- Ends a window port on an ultra-high-vacuum vessel.
- Seal face to ISO 3669, CF100: outside 152 mm, 16 M8 bolts on a 130.3 circle, gasket recess 120.6, knife edge 115.3, copper gasket 2 mm thick.
- Datum: the seal face. The port's tube, nominally 108 × 3, comes from behind and ends 8 mm short of it. Stock tube varies by 0.5% in diameter.
- The joint to the tube must be made from the vacuum side, without a trapped gap there.
- The bolts are M8 × 70. Parts in front take 40 mm of them, and nuts 6.8 high go on behind.
- Baked at 200 °C many times, with a new gasket after each opening. Every joint is leak tested with gas from outside.
- Needed: 8 a year.

A knife edge must stay hard through bakes and many gaskets, so the ring is forged 316LN. It is turned, then drilled and finished on the mill.

- Thickness is 20 mm. With 40 in front and a 6.8 nut, the M8 × 70 bolt still shows about 3 mm.
- The 16 holes are plain, 8.4 mm, since nuts go behind.
- The socket is 108.7 wide and 12 deep from the back: 108 × 1.005 rounded up, plus 0.1. It takes any stock tube without sorting. A 0.8 mm lead helps the tube in.
- The bore in front of the socket is 102, equal to the tube's inside, so the weld lies in a smooth wall and can be reached through the mouth.
- Two grooves, 2.5 wide and 0.5 deep, cross the seal face out to the rim. They let the test gas reach the gasket.

The part in FreeCAD (millimetres):

```python
"""Flange CF100."""

import math
import FreeCAD as App
import Part
from FreeCAD import Vector

od, thick, bolts, hole, circle, recess, knife, tube, wall = 152, 20, 16, 8.4, 130.3, 120.6, 115.3, 108, 3
KNIFE_TIP, KNIFE_FLOOR, KNIFE_BACK, KNIFE_ANGLE, KNIFE_ROOT = 0.65, 1.2, 0.3, 20, 0.5
LEAK_W, LEAK_DEEP = 2.5, 0.5  # two grooves let the test gas reach the gasket
FLANGE_EDGE = 0.8
TUBE_SEAT = 8  # a port tube ends this far behind the seal face
WELD_FIT = 0.1
TUBE_SCATTER = 0.005  # of a stock tube's diameter, ISO 1127 D4
AXIS = Vector(0, 0, 1)


def circle_of(d, count):
    """A bolt circle whose holes straddle the x axis."""
    angles = [math.radians((k + 0.5) * 360 / count) for k in range(count)]
    return [Vector(d / 2 * math.cos(a), d / 2 * math.sin(a), 0) for a in angles]


def turned(profile):
    """Revolves a list of (radius, z) about z."""
    points = [Vector(r, 0, z) for r, z in profile]
    section = Part.Face(Part.makePolygon(points + points[:1]))
    return section.revolve(Vector(), AXIS, 360)


def round_blank(d, thick, edge):
    r = d / 2
    return turned([(0, 0), (r - edge, 0), (r, edge), (r, thick - edge), (r - edge, thick), (0, thick)])


def weld_socket(d, mouth, floor, lead):
    """On the axis, its mouth toward -z."""
    return turned([(0, mouth), (d / 2 + lead, mouth), (d / 2, mouth + lead), (d / 2, floor), (0, floor)])


def knife_edge():
    """The gasket recess, sunk toward +z."""
    tip, side = knife / 2, recess / 2
    slope = math.radians(KNIFE_ANGLE)
    root = KNIFE_TIP + (side - tip) * math.tan(slope)

    # the root fillet between the side wall and the knife's slope
    half = (math.pi / 2 - slope) / 2
    reach = KNIFE_ROOT / math.tan(half)
    start = Vector(side, 0, root - reach)
    end = Vector(side - reach * math.cos(slope), 0, root - reach * math.sin(slope))
    centre = Vector(side - KNIFE_ROOT, 0, root - reach)
    middle = centre + Vector(math.sin(half), 0, math.cos(half)) * KNIFE_ROOT
    # the bisector leaves the wall at half the corner's angle

    outline = Part.makePolygon([
        end,
        Vector(tip, 0, KNIFE_TIP),
        Vector(tip - KNIFE_BACK, 0, KNIFE_FLOOR),
        Vector(0, 0, KNIFE_FLOOR),
        Vector(0, 0, 0),
        Vector(side, 0, 0),
        start,
    ])
    section = Part.Face(Part.Wire([Part.Arc(start, middle, end).toShape(), outline]))
    return section.revolve(Vector(), AXIS, 360)


def cf_disc(edge):
    """A flange with its seal face on z = 0 and its body above."""
    disc = round_blank(od, thick, edge)
    disc = disc.cut(Part.makeBox(2 * od, LEAK_W, LEAK_DEEP, Vector(-od, -LEAK_W / 2, 0)))
    disc = disc.cut(knife_edge())
    return disc.cut([Part.makeCylinder(hole / 2, thick, p) for p in circle_of(circle, bolts)])


def tube_room(d):
    """The socket that takes any stock tube of that size."""
    return math.ceil(10 * d * (1 + TUBE_SCATTER) - 1e-6) / 10 + WELD_FIT


flange = cf_disc(FLANGE_EDGE).rotated(Vector(), Vector(1, 0, 0), 180)
flange = flange.cut(Part.makeCylinder(tube / 2 - wall, thick, Vector(0, 0, -thick)))
flange = flange.cut(weld_socket(tube_room(tube), -thick, -TUBE_SEAT, FLANGE_EDGE))

result = flange
Part.show(result)
```
